A current transformer shows its ratio on a small dark plate under a clear cover, stuck to a raised deck 27.5 x 27.4 mm that falls away by 1 degree on either side of a central joint. Taking the deck's centre as datum, plastic cheeks stand 13 mm to the left and right, an M3 screw passes down through the middle, and a 6 mm boss on the cover comes down to 0.5 mm above the deck and is clamped there finger tight. The plate must be self-extinguishing to V0, and the yearly need is 30,000.

The boss bears on this piece, so its thickness is set at 0.5 mm, which fills the gap and passes the clamp load to the deck. A sheet that thin also bends to follow the deck, which drops only 0.2 mm over 12 mm.

I make it 24 x 24 mm. That leaves 1 mm to each cheek and a rim of deck all round, so it can be stuck down by hand without careful aiming. A 3.4 mm hole clears the M3 screw.

Dark PC V0 sheet is cut with a steel-rule die. The part is flat, so a mould would add cost and nothing else. The corners are rounded to R0.5 to suit the bent rule.

CAD program (FreeCAD, mm):

```python
"""Ratio strip."""

import FreeCAD as App
import Part
from FreeCAD import Vector

SHEET_R = 0.5
STRIP, STRIP_T = (24, 24), 0.5
M3_CLEAR = 3.4
size = STRIP
thickness = STRIP_T
hole = M3_CLEAR

sheet = Part.makeBox(size[0], size[1], thickness, Vector(-size[0] / 2, -size[1] / 2, 0))
corners = [e for e in sheet.Edges if abs(e.CenterOfMass.z - thickness / 2) < 1e-6]
sheet = sheet.makeFillet(SHEET_R, corners)
if hole:
    sheet = sheet.cut(Part.makeCylinder(hole / 2, thickness + 2, Vector(0, 0, -1)))

result = sheet
Part.show(result)
```
